This wheel sits on the mast of a small unmanned helicopter and drives the tail rotor's pinion.

- Pinion: steel, 18 teeth, module 1, 20°, 8 mm wide, 51 mm from the mast's axis. It must turn 4.67 times as fast as the mast.
- Mast speed: 1,500 rpm.
- Hub: seat 23.96 mm diameter, with a 39 mm flange under the wheel. The flange has four M3 threads on a 31 mm circle.
- Torque at the mast: 0.9 N m in steady hover, 3.7 N m for moments.
- Another wheel turns 2 mm below the underside.
- Runs open and unoiled, in dusty air, 0 to 40 °C.
- 40 a year.

The ratio fixes 84 teeth: 18 × 4.67, and (84 + 18) / 2 gives the 51 mm centres. Running dry against steel points to acetal, which also keeps the wheel light. The blank is milled from plate and hobbed on its bore, so the teeth run true to the hub.

The face is 6 mm, inside the pinion's 8 mm, so small height errors don't shorten the contact. Hover puts 0.9 / 0.042 = 21 N on a tooth, about 8 MPa with a form factor of 0.43. The 3.7 N m peak gives 34 MPa before shocks. That is above the 32 MPa or so that acetal bears for long, and acceptable only because it is brief.

The bore is 24 mm, with four 3.4 mm holes for the hub's screws. Eight 12 mm holes lighten the web. They stop 6.25 mm short of the tooth roots and stay clear of the flange.

The model, in build123d:

```python
"""Tail drive gear."""

import math
from build123d import *

UP = Vector(0, 0, 1)
SIDES = (-1, 1)
CUT = Mode.SUBTRACT
CLEAR = {2: 2.4, 3: 3.4, 4: 4.5, 5: 5.5, 6: 6.6}
MODULE, BACKLASH = 1, 0.1
TAIL_GEAR_TEETH = 84
TAIL_GEAR_T = 6
TAIL_GEAR_HUB = (24, 15.5, 39)


def peg(at, along, d, length, mode=Mode.ADD):
    add(Solid.make_cylinder(d / 2, length, Plane(at, z_dir=along)), mode=mode)


def drill(at, along, d, depth):
    peg(at, along, d, depth, CUT)


def polar(r, degrees):
    return (r * math.cos(math.radians(degrees)), r * math.sin(math.radians(degrees)))


def tooth_half_angle(teeth, r, shift=0):
    """Half the angle that an involute tooth of 20 degrees takes up at radius r."""
    pressure, pitch_r = math.radians(20), MODULE * teeth / 2
    roll = math.acos(min(pitch_r * math.cos(pressure) / r, 1))
    thickness = MODULE * (math.pi / 2 + 2 * shift * math.tan(pressure)) - BACKLASH
    return math.degrees(thickness / (2 * pitch_r) + math.tan(pressure) - pressure - math.tan(roll) + roll)


def gear_tip(teeth, shift=0):
    return MODULE * (teeth + 2 + 2 * shift)


def gear_face(teeth, shift=0):
    """A spur gear's outline, with a tooth on +x."""
    tip = gear_tip(teeth, shift) / 2
    root = tip - 2.25 * MODULE
    radii = [root + (tip - root) * k / 5 for k in range(6)]
    step = 360 / teeth
    rising, falling = ([Vector(polar(r, way * tooth_half_angle(teeth, r, shift))) for r in radii] for way in SIDES)
    tooth = [
        Edge.make_spline(rising),
        Edge.make_three_point_arc(rising[-1], (tip, 0), falling[-1]),
        Edge.make_spline(falling[::-1]),
        Edge.make_three_point_arc(falling[0], polar(root, step / 2), rising[0].rotate(Axis.Z, step)),
    ]
    return Face(Wire([edge.rotate(Axis.Z, k * step) for k in range(teeth) for edge in tooth]))


def wheel_blank(teeth, shift, thickness, web, hub, hole):
    """An acetal wheel with its lightening holes, before hobbing."""
    with BuildPart() as wheel:
        with BuildSketch():
            Circle(gear_tip(teeth, shift) / 2)
            Circle(hub[0] / 2, mode=CUT)
            with PolarLocations(hub[1], 4, 45):
                Circle(CLEAR[3] / 2, mode=CUT)
            with PolarLocations(34.5 - hole / 2, 8):
                Circle(hole / 2, mode=CUT)
        extrude(amount=thickness)
        if web < thickness:
            drill((0, 0, web), UP, 75, thickness)
    return wheel.part


def hobbed(blank, teeth, shift, width):
    """Cuts the tooth gaps into a blank, from z = 0 up."""
    with BuildPart() as gear:
        add(blank)
        rim = Face(Wire.make_circle(gear_tip(teeth, shift)), [gear_face(teeth, shift).outer_wire()])
        extrude(rim, amount=width, dir=UP, mode=CUT, clean=False)
    return gear.part


TAIL_WHEEL = (TAIL_GEAR_TEETH, 0, TAIL_GEAR_T, TAIL_GEAR_T, TAIL_GEAR_HUB, 12)

result = hobbed(wheel_blank(*TAIL_WHEEL), *TAIL_WHEEL[:3])
```
